On the top edge of a toy drone's remote there is a finger button at each side, the same part left and right. Datum: the middle of its window, on the outer face of the shell's wall; y points out of the wall, z runs from the seam between the two shells toward the remote's face.

- The window is 16 mm wide and reaches from z 0, where the rear shell closes it, to z 12.15. The wall is 1.4 mm thick.
- Behind it a switch plunger, 2 mm across, has its tip at (0, -2.66), z 7.6. It travels 0.25 mm at 1.6 N and springs back.
- Two ribs at |x| 4 to 5, with their faces at y -3.05, must catch the button if a hard squeeze pushes the switch itself back.
- The button must stay in when shaken and must be easy to feel.
- It is laid in from the seam side before the rear shell goes on.
- 600,000 a year.

Assembly from the seam side suggests a part with the same outline over its whole height, drafted one way. It drops into the window and the rear shell traps it.

The body is 15.5 mm wide, 0.25 mm free at each side, and stands 1.9 mm out of the wall for the finger. A back plate, 17.1 mm wide, overlaps the window by 0.55 mm at each end and keeps the button in. It lies 0.3 mm behind the wall.

Solid, the button would be 4.6 mm thick and would sink at the face that shows. So two pockets core it from the seam side, leaving a front wall of 1.2 mm and a back plate of 1.4 mm, or 1.1 mm where it faces the ribs. A web between them stands directly behind the plunger's contact, so the push doesn't bend the plate.

The back plate has a groove 0.3 mm deep opposite each rib, so it starts 0.65 mm in front of them. The grooves reach 0.7 mm past the ribs' sides, which is more than the button can shift. Pushed in the middle, it first tips its seam edge onto them, because the plunger sits above mid-height; four fifths of the push still land on the plunger, which gets its full travel. Pushed at mid-height beyond |x| 5, the button tilts: its far end goes out to the wall and its near end stops on a rib. With a flat plate, 0.35 mm in front of the ribs, the plunger would go in by less than 0.2 mm of its 0.25 mm, and the switch wouldn't click. With the grooves, the gap at the plunger's height is 0.72 mm, draft included. The plate goes in that far at the rib's edge, and out by 0.3 mm at the window's far edge, 13 mm away. In the middle it goes in by 0.72 - 5/13 x (0.72 + 0.3) = 0.33 mm, of which 0.04 mm is play before the plunger. That leaves 0.29 mm, so the plunger gets its full travel from there too. In return, the ribs catch a hard squeeze 0.3 mm later, when the switch would be 0.72 - 0.04 - 0.25 = 0.43 mm back instead of 0.13 mm. Until then the rear shell's rib, 0.05 mm behind the switch, must hold it, so that rib stays where it is. It is moulded in ABS and symmetrical, so one part serves both sides.

The model, in build123d, holds only the button:

```python
"""Shoulder button."""

import math
from functools import cache
from build123d import *

DRAFT = 1.0
RIB_DRAFT = 0.6
BUTTON_GAP = 0.3
R_WALL = 1.4
SHOULDER_LENGTH = 15.5
SHOULDER_Z = (0.15, 12)
RIB_GROOVE = (3.3, 5.7, 0.3)  # inner and outer x, and depth, of the groove opposite each rib; it lets the plunger in when an end is pushed


def tan(degrees):
    return math.tan(math.radians(degrees))


def both(half):
    """A whole outline from its right half."""
    return [*half, *((-p[0], *p[1:]) for p in reversed(half) if p[0])]


def rectangle(x0, x1, y0, y1, r=0):
    (x0, x1), (y0, y1) = sorted((x0, x1)), sorted((y0, y1))
    return [(x0, y0, r), (x1, y0, r), (x1, y1, r), (x0, y1, r)]


def ring(outline, z, inset=0.0):
    """The outline as a wire at height z, moved inward by inset."""
    flat, nodes = [Vector(p[0], p[1], z) for p in outline], []
    for k, p in enumerate(outline):
        before, after = (flat[k] - flat[k - 1]).normalized(), (flat[(k + 1) % len(flat)] - flat[k]).normalized()
        inward = Vector(0, 0, 1).cross(before + after) / (1 + before.dot(after))
        nodes.append((flat[k] + inward * inset, before, after, p[2] if len(p) > 2 else None))
    edges, run = [], []
    for k, (at, before, after, r) in enumerate([*nodes, nodes[0]]):
        if r is None:
            run.append(at)
            continue
        turn = math.atan2(before.cross(after).Z, before.dot(after))
        r = r and max(r - math.copysign(1, turn) * inset, 0.15)
        reach = r * math.tan(abs(turn) / 2)
        start, end = at - before * reach, at + after * reach
        if len(run) > 1:
            edges.append(Edge.make_spline([*run, start]))
        elif run and (run[0] - start).length > 1e-5:
            edges.append(Edge.make_line(run[0], start))
        if r and k < len(nodes):
            edges.append(Edge.make_three_point_arc(start, at + (after - before).normalized() * r * (1 / math.cos(turn / 2) - 1), end))
        run = [end]
    return Wire(edges)


def stack(*rings):
    return Solid.make_loft(list(rings), ruled=True)


def taper(outline, z0, z1, draft=DRAFT, inset=0.0, true_at=None):
    """A prism from z0 that narrows toward z1; the outline is true at z0, or at true_at."""
    way, base = math.copysign(tan(draft), draft * (z1 - z0)), z0 if true_at is None else true_at
    return stack(*(ring(outline, z, inset + (z - base) * way) for z in sorted((z0, z1))))


def block(x0, x1, y0, y1, z0, z1, draft=RIB_DRAFT, r=0):
    return taper(rectangle(x0, x1, y0, y1, r), z0, z1, draft)


def pair(*solids):
    """Features of the right side, and their mirror images."""
    return [*solids, *(s.mirror(Plane.YZ) for s in solids)]


def cut(*solids):
    add(list(solids), mode=Mode.SUBTRACT)


@cache
def make_shoulder_button():
    half, inside = SHOULDER_LENGTH / 2, -R_WALL - BUTTON_GAP
    x0, x1, depth = RIB_GROOVE
    groove = [(x0, inside - 1, 0), (x0, inside - 1 + depth, 0), (x1, inside - 1 + depth, 0), (x1, inside - 1, 0)]
    outline = [*groove, (half + 0.8, inside - 1, 0.3), (half + 0.8, inside, 0.3), (half, inside, 0), (half, 1.9, 1.2)]
    with BuildPart() as button:
        add(taper(both(outline), *SHOULDER_Z, RIB_DRAFT))
        cut(*pair(block(0.6, half - 1.2, inside + 0.1 + depth, 0.7, SHOULDER_Z[0], SHOULDER_Z[1] - 1.2, RIB_DRAFT, 0.4)))
    return button.part


result = make_shoulder_button()
```
